Needed: one cross frame a year, at x = -590 in a flooded underwater body. It holds the tail's boom between two side members and supports the fairing's rails.

Datum is the hull's axis, y sideways, z up.
- Boom: 76 mm steel tube on the axis.
- Side members: steel angles. Uprights 6 thick, outer faces at y = ±190, from z = -114.5 to -14.5; lower legs 50 wide, pointing inward, tops at z = -108.5, with a fillet in the root.
- Rails: undersides at z = -4, from y = ±223 out to ±263.
- Fairing: inside radius about 256.
- A 70 mm zinc disc anode with an M8 screw must sit on it in bare contact.

When the tow cable snatches, the boom presses on it with 4.2 kN, up or down. Everything around it is stainless and is permanently joined.

Load and fit both lie in one plane, so this is a single 8 mm plate of stainless steel 316, laser-cut and welded to its neighbours.

It stands on the angles' lower legs, and a 6.8 mm slot drops over each 6 mm upright. The plate therefore locates itself sideways and in height before welding; its place along the members is measured off, and it is clamped there square to them. Its corners are cut off by 10 mm each way to clear the angles' root fillets. Outside the slots, ears reach to y = ±249 under the rails.

The boom passes through a 76.4 mm hole with 32 mm of plate above it and 50 below. Between the members, 4.2 kN × 367 / 4 = 385 N·m, which gives about 15 MPa across that hole.

The lower edge is arched 20 mm between the feet. The anode's M8 thread is at y = 125, z = -45, clear of boom and angle.

The model, in build123d:

```python
"""Aft frame, drawn flat about the hull's axis: the model's x is the hull's y, to port, its y is the hull's z, up, and its z points forward."""

import functools
import math
from build123d import *

AXIS_Z, KEEL_DEPTH = 404.5, 345  # the axis's height over the zero of the heights below, and the keel's depth under the axis
SOLE_Z = AXIS_Z - KEEL_DEPTH
HULL_R, NECK_R = 310, 93
NOSE_X, SHOULDER_X, NECK_X = 1142, -100, -1425
NOSE_ARCS = ((200, 40), (420, 25))  # radius and turn
TAIL_R, TAIL_ANGLE, FLARE_R = 2600, 18, 900
SOLE_T = 15
RAIL_T = 8
RAIL_W = 40
FIT_GAP = 0.4
BOOM_D = 76
FACE_Z = SOLE_Z + SOLE_T + 1
SOUNDER_H = 200
DECK_Z, DECK_T = FACE_Z + SOUNDER_H, 12
DECK_TOP = DECK_Z + DECK_T
SHIM_T = 2.5
MEMBER_W = 50
MEMBER_H = 100
MEMBER_T = 6
MEMBER_Y = 190
MEMBER_Z = DECK_TOP + SHIM_T
FOOT_Z, MEMBER_TOP = MEMBER_Z + MEMBER_T, MEMBER_Z + MEMBER_H
FRAME_T = 8
AFT_FRAME_X = -590
FRAME_ARCH = 20
FRAME_EAR = 14
FRAME_SNIPE = 10
AFT_FRAME_TOP = 70
FRAME_ANODE = (125, -45)
COVER_Z, BELLY_Z = AXIS_Z + RAIL_T / 2, AXIS_Z - RAIL_T / 2


def sin(a):
    return math.sin(math.radians(a))


def cos(a):
    return math.cos(math.radians(a))


def polar(r, a, centre=(0, 0)):
    return (centre[0] + r * cos(a), centre[1] + r * sin(a))


def mirrored(half):
    """A whole outline from its right half, which runs upward."""
    return [*half, *((-u, v) for u, v in reversed(half))]


def holes(places, d):
    with Locations(*places):
        Circle(d / 2, mode=Mode.SUBTRACT)


def along(run, share, inset=0):
    start, normal, size, turn = run
    if turn:
        radius = math.copysign(size, turn)
        return polar(radius - inset, normal + turn * share, polar(-radius, normal, start))
    return polar(-inset, normal, polar(size * share, normal + 90, start))


@functools.cache
def hull_runs():
    """The hull's outline from nose to neck, as (start, normal there, radius or length, turn); a straight has no turn."""
    runs, at, normal = [], (NOSE_X, 0), 0

    def go(size, turn=0):
        nonlocal at, normal
        runs.append((at, normal, size, turn))
        at, normal = along(runs[-1], 1), normal + turn

    for radius, turn in NOSE_ARCS:
        go(radius, turn)
    go((HULL_R - at[1]) / (1 - sin(normal)), 90 - normal)
    go(at[0] - SHOULDER_X)
    go(TAIL_R, TAIL_ANGLE)
    go((at[1] - NECK_R - FLARE_R * (1 - cos(TAIL_ANGLE))) / sin(TAIL_ANGLE))
    go(FLARE_R, -TAIL_ANGLE)
    go(at[0] - NECK_X)
    return runs


def station(x, inset=0):
    """The point that lies inset inside the hull's outline at x, and the outline's normal: (x, y, degrees)."""
    run = next(r for r in hull_runs() if along(r, 1)[0] <= x + 1e-6)
    start, normal, size, turn = run
    if turn:
        share = (math.degrees(math.acos(cos(normal) + (x - start[0]) / math.copysign(size, turn))) - normal) / turn
    else:
        share = (start[0] - x) / (size * sin(normal))
    return (*along(run, share, inset), normal + turn * share)


def frame_outline(x, top, arch=FRAME_ARCH):
    """It stands in the side members, with a slot over each upright, and carries the rails on its ears."""
    ear, inside = station(x)[1] - FRAME_EAR, station(x)[1] - RAIL_W - 4
    inner, outer, crest = MEMBER_Y - MEMBER_T - FIT_GAP, MEMBER_Y + FIT_GAP, MEMBER_TOP + FIT_GAP
    foot = [(MEMBER_Y - MEMBER_W - arch, FOOT_Z + arch), (MEMBER_Y - MEMBER_W, FOOT_Z)] if arch else []
    slot = [(inner - FRAME_SNIPE, FOOT_Z), (inner, FOOT_Z + FRAME_SNIPE), (inner, crest), (outer, crest), (outer, MEMBER_TOP - MEMBER_H / 2)]
    side = [(ear, BELLY_Z - 20), (ear, BELLY_Z), (inside, BELLY_Z), (inside, COVER_Z + 10)]
    return mirrored([(y, z - AXIS_Z) for y, z in (*foot, *slot, *side, *top)])


with BuildPart() as p:
    with BuildSketch():
        Polygon(*frame_outline(AFT_FRAME_X, [(AFT_FRAME_TOP, AXIS_Z + AFT_FRAME_TOP)]), align=None)
        holes([(0, 0)], BOOM_D + FIT_GAP)
        holes([FRAME_ANODE], 8)
    extrude(amount=FRAME_T / 2, both=True)

result = p.part
```
